A robot's wrist fork has a shaft fixed in its near cheek. Its far end needs support, and the two bearing inner rings on it need clamping. One part should do both.

Datum is the far cheek's outer face, measured inward. The cheek has a plain 30 mm bore. The shaft is 25 mm in diameter and ends at 15 mm, with an M8 thread in its end. The outermost inner ring's face is at 35 mm. A lip seal for a 30 mm shaft runs just outside that ring.

The M8 screw pulls with about 25 kN. All of that must reach the inner rings. None may squeeze the fork's cheeks together, and lengths vary by a few tenths. Required: 300 a year.

The clamping force must go through this part into the inner ring and nowhere else. So I make it a sleeve with a closed head that slides freely in the cheek. Outside it is 29.97 mm, for the 30 mm bore and the seal. Inside, a 25.045 mm socket slips over the shaft.

The sleeve is 35.5 mm long under its head, half a millimetre more than the distance to the ring. The head therefore stands 0.5 mm off the cheek and cannot squeeze the fork. The socket's floor clears the shaft's end by 1.5 mm, so the screw can always pull tight.

The sleeve's wall is 2.5 mm, an area of 213 mm². At 25 kN it carries 117 MPa, which suits C45. The head is 68 mm across and 5 mm thick, with one 9 mm hole for the screw. Sleeve and socket are turned in one chucking, so they run true to each other.

The model, in OpenSCAD:

```openscad
/*
Wrist cap. Slides in the far cheek and clamps the inner rings on the shaft.

z = 0 is the underside of the head, 0.5 mm outside the cheek's outer face, and z points outward.
CHEEK_FACE, BEARING_SPAN and WRIST_SHAFT_END are measured from the middle of the fork.
*/

$fn = 180;

FIT = 0.03;  // comes off a spigot
CLEAR_8 = 9;
BEARING_BORE = 25;
BEARING_WIDTH = 15;
SPACER = 10;
SEAL_LAND_D = 30;
JOURNAL_D = BEARING_BORE + 0.015;
BEARING_SPAN = SPACER / 2 + BEARING_WIDTH;
CHEEK_FACE = 55;
WRIST_CAP_D = 68;
WRIST_CAP = 5;
WRIST_SHAFT_END = -40;
CAP_GAP = 0.5;

module wrist_cap_profile() {
    land = (SEAL_LAND_D - FIT) / 2;
    socket = (JOURNAL_D + FIT) / 2;
    end = BEARING_SPAN - CHEEK_FACE - CAP_GAP;
    floor_z = -WRIST_SHAFT_END - CHEEK_FACE + 1;
    socket_chamfer = 0.3;
    chamfer = 0.5;

    polygon([
        [socket, end + socket_chamfer],
        [socket + socket_chamfer, end],
        [land - chamfer, end],
        [land, end + chamfer],
        [land, 0],
        [WRIST_CAP_D / 2, 0],
        [WRIST_CAP_D / 2, WRIST_CAP - chamfer],
        [WRIST_CAP_D / 2 - chamfer, WRIST_CAP],
        [CLEAR_8 / 2, WRIST_CAP],
        [CLEAR_8 / 2, floor_z],
        [socket, floor_z]
    ]);
}

rotate_extrude()
    wrist_cap_profile();
```
